- Holds one side of a round steel bar in an angular gripper: 40 mm rated, 38 to 42 mm possible.
- Datum: middle of the lower edge of the seat on the jaw; x outward, z up, mm.
- Jaw: a groove 11.5 wide and 10.3 high, its floor at x 0, with through threads M2.5 at z 2.8 and 8.3, 7.1 long.
- Rated bar: axis across the finger at x −26.2, z 32.5. An equal finger holds its other side, and the two must centre it.
- Push from the bar: up to 275 N outward.
- The jaw turns the finger outward by 90 degrees about x −1.7, z −7. An air fitting then lies 22.2 from that axis, on the side of the finger's back.
- Dry, light dust; bars wear the contact faces. 1,200 a year.

A V-notch centres the bar. At 120 degrees its apex lies at 20 / sin 60° − 26.2 = −3.1 mm, and the rated bar touches 10 mm above and below it. With their ends rounded, the flanks run 10.7 mm up and 13.5 mm down, so a 42 mm bar, which touches at 10.5 mm, just seats too.

The finger is milled from C45, with the notch induction hardened against wear, then nickel plated. Only the gripping band is 18 mm wide, to steady the bar; the rest is 12 mm, to save weight. A 0.5 mm radius at the band's root guards against quench cracks.

The back stands at x 19.3 mm and passes the fitting by 1.2 mm when open. The foot is thinned to 11.4 mm for the groove.

The bar's push tips the finger about its lower edge, so the upper screw carries 275 × 32.5 / 9.24 = 970 N. Both screws are 25 mm long and go through the whole foot, with sunk heads.

The part in build123d (millimetres):

```python
"""Finger. Origin: middle of the seat's lower edge; +x is outward."""

from math import radians, sin, tan
from build123d import *

EDGE = 0.3
DRILL_POINT = 118
CLEARANCE_DRILL = {2.5: 2.7, 3: 3.2, 4: 4.3, 5: 5.5}
BODY_W = 60
GROOVE_DEPTH = 3.8
SEAT_X = BODY_W / 2 - GROOVE_DEPTH
FINGER_T, FINGER_BACK = 12, 19.3
FOOT_T, FOOT_H, FOOT_RELIEF = 11.4, 11.2, 0.5
KNEE_H, KNEE_R, BACK_ANGLE, TOP_ANGLE, CROWN_R, TIP_R = 33, 6, 30, 10, 4, 0.5
BAR_D = 40
VEE_ANGLE, VEE_R = 120, 2.2
VEE_H, VEE_LIP = 32.5, 11.3
VEE_X = BAR_D / 2 / sin(radians(VEE_ANGLE / 2)) - SEAT_X
NOSE_TOP, NOSE_BOTTOM, NOSE_R, THROAT_R = 18.8, 14, 0.8, 2.2
BAND_T, BAND_W, BAND_BOTTOM, BAND_R, BAND_END_R = 18, 4.8, 20.3, 6, 1.5
BAND_ROOT_R = 0.5  # against cracks in the quench
FINGER_THREAD = 2.5
FINGER_SCREW_H = (2.8, 8.3)
FINGER_CBORE_D, FINGER_CBORE_DEPTH = 4.8, 2.8
SIDES = (1, -1)
UP = (Align.CENTER, Align.CENTER, Align.MIN)


def right(x):
    return Plane.YZ.offset(x)


def point_length(d):
    """Length of a twist drill's point."""
    return d / 2 / tan(radians(DRILL_POINT / 2))


def outline(corners):
    """A face through corners (x, y) or (x, y, radius)."""
    with BuildSketch() as flat:
        with BuildLine():
            Polyline(*[corner[:2] for corner in corners], close=True)
        make_face()
        for x, y, *radius in corners:
            if radius:
                fillet(flat.vertices().sort_by_distance((x, y, 0))[0], radius[0])
    return flat.sketch


def hole(*steps, lead=EDGE, pointed=False):
    """A hole along -z, as steps (diameter, depth), with a chamfer at its mouth."""
    mouth = steps[0][0] / 2
    corners = [(0, 0), (mouth + lead, 0)] if lead else [(0, 0)]
    top = lead
    for d, depth in steps:
        corners += [(d / 2, -top), (d / 2, -depth)]
        top = depth
    corners.append((0, -top - pointed * point_length(steps[-1][0])))
    with BuildPart() as tool:
        with BuildSketch(Plane.XZ):
            add(outline(corners))
        revolve(axis=Axis.Z)
    return tool.part


def vee_x(height):
    """Where the notch's flank lies at that height of the finger."""
    return VEE_X - abs(height - VEE_H) / tan(radians(VEE_ANGLE / 2))


def top_meets(x, height, slope):
    """Where a line that falls outward at that slope through (x, height) meets the finger's top."""
    tip_x, tip_h, rise = vee_x(VEE_H + VEE_LIP), VEE_H + VEE_LIP, tan(radians(TOP_ANGLE))
    run = (height + slope * (x - tip_x) - tip_h) / (slope + rise)
    return tip_x + run, tip_h + rise * run


def finger_outline():
    tip, nose = (vee_x(VEE_H + VEE_LIP), VEE_H + VEE_LIP), vee_x(NOSE_TOP)
    crown = top_meets(FINGER_BACK, KNEE_H, tan(radians(BACK_ANGLE)))
    return outline([(0, 0), (FINGER_BACK, 0), (FINGER_BACK, KNEE_H, KNEE_R), (*crown, CROWN_R), (*tip, TIP_R), (VEE_X, VEE_H, VEE_R),
                    (nose, NOSE_TOP, NOSE_R), (nose, NOSE_BOTTOM, NOSE_R), (0, NOSE_BOTTOM, THROAT_R)])


def band_outline():
    """The wide gripping band along the notch."""
    tip, shift = (vee_x(VEE_H + VEE_LIP), VEE_H + VEE_LIP), BAND_W / sin(radians(VEE_ANGLE / 2))
    top = top_meets(VEE_X + shift, VEE_H, tan(radians(VEE_ANGLE / 2)))
    return outline([(vee_x(BAND_BOTTOM), BAND_BOTTOM), (vee_x(BAND_BOTTOM) + shift, BAND_BOTTOM, BAND_END_R),
                    (VEE_X + shift, VEE_H, BAND_R), (*top, BAND_END_R), tip, (VEE_X, VEE_H, VEE_R)])


with BuildPart() as finger:
    # a plate with the raised band on both sides, then cut to the outline
    Box(3 * FINGER_BACK, FINGER_T, 2 * VEE_H, align=UP)
    with BuildSketch(Plane.XZ):
        add(band_outline())
    extrude(amount=BAND_T / 2, both=True)
    fillet(finger.edges().filter_by(lambda edge: edge.is_interior and abs(abs(edge.center().Y) - FINGER_T / 2) < 1e-6), BAND_ROOT_R)
    with BuildSketch(Plane.XZ):
        add(finger_outline())
    extrude(amount=BAND_T, both=True, mode=Mode.INTERSECT)
    # the foot is thinned to fit the jaw's groove, up to a vee-shaped relief
    with BuildSketch(Plane.YZ):
        with Locations(*[(s * FINGER_T / 2, FOOT_H) for s in SIDES]):
            RegularPolygon(FOOT_RELIEF, 4)
    extrude(amount=FINGER_BACK, both=True, mode=Mode.SUBTRACT)
    with Locations(*[(FINGER_BACK / 2, s * (FOOT_T + FINGER_T) / 2, 0) for s in SIDES]):
        Box(2 * FINGER_BACK, FINGER_T, FOOT_H, align=UP, mode=Mode.SUBTRACT)
    with Locations(right(FINGER_BACK)), Locations(*[(0, h) for h in FINGER_SCREW_H]):
        add(hole((FINGER_CBORE_D, FINGER_CBORE_DEPTH), (CLEARANCE_DRILL[FINGER_THREAD], FINGER_BACK), lead=0), mode=Mode.SUBTRACT)

result = finger.part
```
